- Job: the iron of an electromagnet that draws back a brake armature against springs.
- Datum: outer pole face z = 0, rear positive. The body bolts to a flat wall at z = 34, centred in a 32 mm bore there.
- Armature: 68 mm steel disc, 0.25 mm away when the brake is closed, 0.5 mm when worn. It must drop when the current stops.
- Six springs, 5 mm outside, 18 mm long with the brake closed, 208 N together, on a 60 mm circle from 0°.
- Three M4 screws on that circle at 30°, 150°, 270°, through spacers with pilots 5.76 x 2.5 mm.
- Coil: 38.2 mm inside, 50.8 mm outside, 25 mm long, to be potted. Two 1.3 mm leads leave at 90°.
- A 17 mm shaft turns through the middle. The surrounding room is 70.5 mm wide at its narrowest.
- Dry, up to 120 °C; 20,000 a year.

A pot of soft iron round the coil gives the flux two poles. Pressing it from plain iron powder forms the deep groove without cutting; back, holes and poles are then machined.

The groove runs from 37 to 52 mm and is 28 mm deep, which leaves 0.6 mm of resin beside and behind the coil. The 6 mm back offers π x 37 x 6 = 697 mm² to the flux, close to the inner pole's 792 mm². The outside is 68 mm, like the armature, and the 19 mm bore clears the shaft by 1 mm.

The inner pole is ground 0.05 mm below the outer one. That gap remains when the armature is drawn in, and weakens the leftover magnetism that could hold it.

Spring pockets are 17.75 mm deep, so with the 0.25 mm gap each spring is 18 mm long. The spacers' pilots sit in 5.8 mm counterbores. A notch 4 mm wide and 6 mm deep lets the leads out through the outer pole.

CAD program (FreeCAD, mm):

```python
"""Brake magnet body."""

import math
import FreeCAD as App
import Part
from FreeCAD import Vector

EDGE = 0.4  # lead-in chamfers
SPIGOT_PLAY = 0.04
REGISTER_ROOM = 0.5
REAR_BEARING = (12, 32, 10)  # 6201
MAGNET_BODY_D, MAGNET_BODY_L, MAGNET_BODY_BORE, MAGNET_PILOT_H, MAGNET_BODY_EDGE = 68, 34, 19, 1.5, 1
GROOVE_D0, GROOVE_D1, GROOVE_DEPTH = 37, 52, 28
POLE_RELIEF = 0.05  # the inner pole lies this far below the outer one, so that remanence can't hold the armature
LEAD_NOTCH_W = 4
LEAD_NOTCH_DEPTH = 6
BRAKE_PCD = 60
BRAKE_HOLE = 4.3
BRAKE_SCREW_ANGLE = 30
BRAKE_GAP = 0.25  # within 0.05, from three sizes: spacer, armature, and the faced lining
SPRINGS = 6
SPRING_L = 18
SPRING_POCKET = 5.5
SPACER_SEAT_D = 5.8
SPACER_PILOT_L = 2.5


def polar(radius, angle):
    return radius * math.cos(math.radians(angle)), radius * math.sin(math.radians(angle))


def circle_of(diameter, count, start):
    return [polar(diameter / 2, start + 360 * k / count) for k in range(count)]


BRAKE_SCREWS = circle_of(BRAKE_PCD, 3, BRAKE_SCREW_ANGLE)
SPRING_PLACES = circle_of(BRAKE_PCD, SPRINGS, 0)


def half_section(points):
    """A closed outline of (radius, z) points, to be revolved about z."""
    corners = [Vector(r, 0, z) for r, z in points]
    return Part.Face(Part.makePolygon(corners + corners[:1]))


MAGNET_PILOT_D = REAR_BEARING[1] - SPIGOT_PLAY
SPRING_POCKET_DEPTH = SPRING_L - BRAKE_GAP
MAGNET_BODY_BACK = [
    (MAGNET_PILOT_D / 2 - EDGE, MAGNET_BODY_L + MAGNET_PILOT_H), (MAGNET_PILOT_D / 2, MAGNET_BODY_L + MAGNET_PILOT_H - EDGE), (MAGNET_PILOT_D / 2, MAGNET_BODY_L),
    (MAGNET_BODY_D / 2 - MAGNET_BODY_EDGE, MAGNET_BODY_L), (MAGNET_BODY_D / 2, MAGNET_BODY_L - MAGNET_BODY_EDGE),
]


def lead_notch(reach, top):
    """The way of the coil's leads through the outer pole, from the groove out to reach."""
    start = (GROOVE_D0 + GROOVE_D1) / 4
    return Part.makeBox(LEAD_NOTCH_W, reach - start, LEAD_NOTCH_DEPTH - top, Vector(-LEAD_NOTCH_W / 2, start, top))


bore = MAGNET_BODY_BORE / 2
groove = [(GROOVE_D1 / 2, 0), (GROOVE_D1 / 2, GROOVE_DEPTH), (GROOVE_D0 / 2, GROOVE_DEPTH), (GROOVE_D0 / 2, POLE_RELIEF)]
profile = half_section([(bore, POLE_RELIEF), (bore, MAGNET_BODY_L + MAGNET_PILOT_H), *MAGNET_BODY_BACK, (MAGNET_BODY_D / 2, 0), *groove])
body = profile.revolve(Vector(0, 0, 0), Vector(0, 0, 1), 360)
for x, y in BRAKE_SCREWS:
    body = body.cut(Part.makeCylinder(BRAKE_HOLE / 2, MAGNET_BODY_L + MAGNET_PILOT_H, Vector(x, y, 0)))
    body = body.cut(Part.makeCylinder(SPACER_SEAT_D / 2, SPACER_PILOT_L + REGISTER_ROOM, Vector(x, y, 0)))
for x, y in SPRING_PLACES:
    body = body.cut(Part.makeCylinder(SPRING_POCKET / 2, SPRING_POCKET_DEPTH, Vector(x, y, 0)))
body = body.cut(lead_notch(MAGNET_BODY_D, -1))

result = body
Part.show(result)
```
